When a cargo drone is parked, its two propeller blades fold back over the arm and need a support there. Make one for each arm, 240 a year. Zero is the axis of the arm, a 63.5 tube. On the two front arms the folded blades lie within 78 to each side; on the rear arms the rotor is parked slightly turned, and they reach up to about 113 on one side. Their undersides are about 149 up. Only the front arms have a strap over the blades, with two flat legs, 20 x 5, centred 88 to each side. They reach down to height 116 and have 0.7 barbs on their edges at 119. The strap must click in and pull out again by hand. For flight the support swings 180 degrees about the tube to hang below, by hand, and must stay where it is put. A collar on the tube at each side, from 12.8 along the axis, has a recess 3 deep that gives a 24 degree tooth exactly that swing.

It has to turn on the tube by hand yet stay put, so it grips with friction: a ring 25 wide with a 3.5 wall, slit below, whose screw sets the drag. A tooth of 24 degrees on each end of the ring runs in the collars' recesses and stops the swing at both ends.

From the ring two arms spread to 93 on each side, joined by a 5 mm bar whose top is at height 140, just under the blades. The middle is left open to save weight. Each arm ends in a pocket of 20.4 x 5.4, 24 deep, for a leg of the strap. Small windows beside it catch the barbs.

Bore, pockets and screw hole open in three directions, so a mould would need slides. At 240 a year I print it in PA12 powder, which needs no tool and is tough enough for the clamp to flex.

The model, in build123d:

```python
"""Blade holder. Two prongs and a rest under the folded blades, with pockets for a strap. The ring's screw sets its friction on the tube."""

import math
from build123d import *

TUBE_SEAT, CLAMP_SEAT = 63.9, 63.6  # bores that take an arm tube: bonded, with room for its tolerance and the glue; slit and clamped
PILOT, PILOT_CLEAR = 3.3, 4.7       # for 4.2 screws that form their thread in plastics
BAND_LUG_Z = -40
RING_R = CLAMP_SEAT / 2 + 3.5
RING_SLIT = 4.2
RING_FILLET = 4.2
HOLDER_W = 25
CLAMP_LUG = (-15, 7)
PRONG_Y = 88
PRONG_Z = 140
STRAP_T = 5
STRAP_W = 20
STRAP_IN = 24
STRAP_PLAY = 0.4
BARB_Z = 119
TOOTH_ARC = 24
TOOTH_L = 3
Y = Vector(0, 1, 0)
Z = Vector(0, 0, 1)
DOWN = (Align.CENTER, Align.CENTER, Align.MAX)


def sin(angle):
    return math.sin(math.radians(angle))


def cos(angle):
    return math.cos(math.radians(angle))


def polar(r, angle, about=(0, 0)):
    return about[0] + r * cos(angle), about[1] + r * sin(angle)


def at(point, way=Z):
    """A place whose z axis points along way."""
    return Location(Plane(Vector(point), z_dir=Vector(way)))


def outline(corners, plane=Plane.XY):
    """A face through corners (u, v) or (u, v, radius)."""
    if sum(a[0] * b[1] - a[1] * b[0] for a, b in zip(corners, [*corners[1:], corners[0]])) < 0:
        corners = corners[::-1]
    with BuildSketch() as sketch:
        Polygon(*[c[:2] for c in corners], align=None)
        for c in corners:
            if len(c) > 2 and c[2]:
                fillet(sketch.vertices().sort_by_distance((c[0], c[1], 0))[0], c[2])
    return plane * sketch.sketch


def both_sides(half):
    """Corners of a right half, followed by their mirror images."""
    return [*half, *[(-c[0], *c[1:]) for c in half[::-1] if c[0]]]


def window(u0, u1, v0, v1, radius, plane=Plane.XY):
    return outline([(u0, v0, radius), (u1, v0, radius), (u1, v1, radius), (u0, v1, radius)], plane)


def drill(spots, way, d, depth):
    """Holes that open toward way at spots."""
    with Locations(*[at(p, way) for p in spots]):
        Cylinder(d / 2, depth, align=DOWN, mode=Mode.SUBTRACT)


def block(x0, x1, y0, y1, z0, z1, mode=Mode.ADD):
    with Locations((x0, y0, z0)):
        Box(x1 - x0, y1 - y0, z1 - z0, align=Align.MIN, mode=mode)


def slit_ring(width, arms, opening=None):
    """A ring round the arm tube with arms on it, and lugs underneath that a screw draws together."""
    with BuildSketch(Plane.YZ) as shape:
        add(arms)
        if opening:
            add(opening, mode=Mode.SUBTRACT)
        Circle(RING_R)
        add(window(*CLAMP_LUG, BAND_LUG_Z - 6, -26, 2))
        fillet([v for v in shape.sketch_local.vertices() if abs(math.hypot(v.X, v.Y) - RING_R) < 1e-4 and abs(v.Y) > 1], RING_FILLET)
        Circle(CLAMP_SEAT / 2, mode=Mode.SUBTRACT)
        Rectangle(RING_SLIT, 2 * RING_R, align=(Align.CENTER, Align.MAX), mode=Mode.SUBTRACT)
    extrude(shape.sketch, width / 2, both=True)
    drill([(0, CLAMP_LUG[1], BAND_LUG_Z)], Y, PILOT_CLEAR, CLAMP_LUG[1])
    drill([(0, CLAMP_LUG[1], BAND_LUG_Z)], Y, PILOT, CLAMP_LUG[1] - CLAMP_LUG[0])


def ring_sector(x, start, end, length):
    """A piece of a ring round the arm tube, from x on, between two angles from its +y side."""
    with BuildSketch(Plane.YZ.offset(x)) as sector:
        Circle(RING_R)
        Circle(TUBE_SEAT / 2, mode=Mode.SUBTRACT)
        add(outline([(0, 0), *[polar(2 * RING_R, start + (end - start) * k / 3) for k in range(4)]]), mode=Mode.INTERSECT)
    extrude(sector.sketch, length)


y, z = PRONG_Y, PRONG_Z
with BuildPart() as holder:
    slit_ring(HOLDER_W, outline(both_sides([(27, 17), (y + 5, z - STRAP_IN - 4, 10), (y + 5, z, 1)])), outline(both_sides([(19, 25), (y - 5, z - STRAP_IN - 5, 6), (y - 5, z - 5, RING_FILLET)])))
    for x in (-HOLDER_W / 2 - TOOTH_L, HOLDER_W / 2):  # these teeth meet the collars' stops
        ring_sector(x, 90 - TOOTH_ARC / 2, 90 + TOOTH_ARC / 2, TOOTH_L)
    with BuildSketch(Plane.XY.offset(z)), Locations((0, -y), (0, y)):
        Rectangle(STRAP_W + STRAP_PLAY, STRAP_T + STRAP_PLAY)
    extrude(amount=-STRAP_IN, mode=Mode.SUBTRACT)
    for s in (-1, 1):  # the strap's barbs catch in these windows
        block(-HOLDER_W, HOLDER_W, s * y - (STRAP_T + STRAP_PLAY) / 2, s * y + (STRAP_T + STRAP_PLAY) / 2, z - STRAP_IN, BARB_Z + 1, Mode.SUBTRACT)

result = holder.part
```
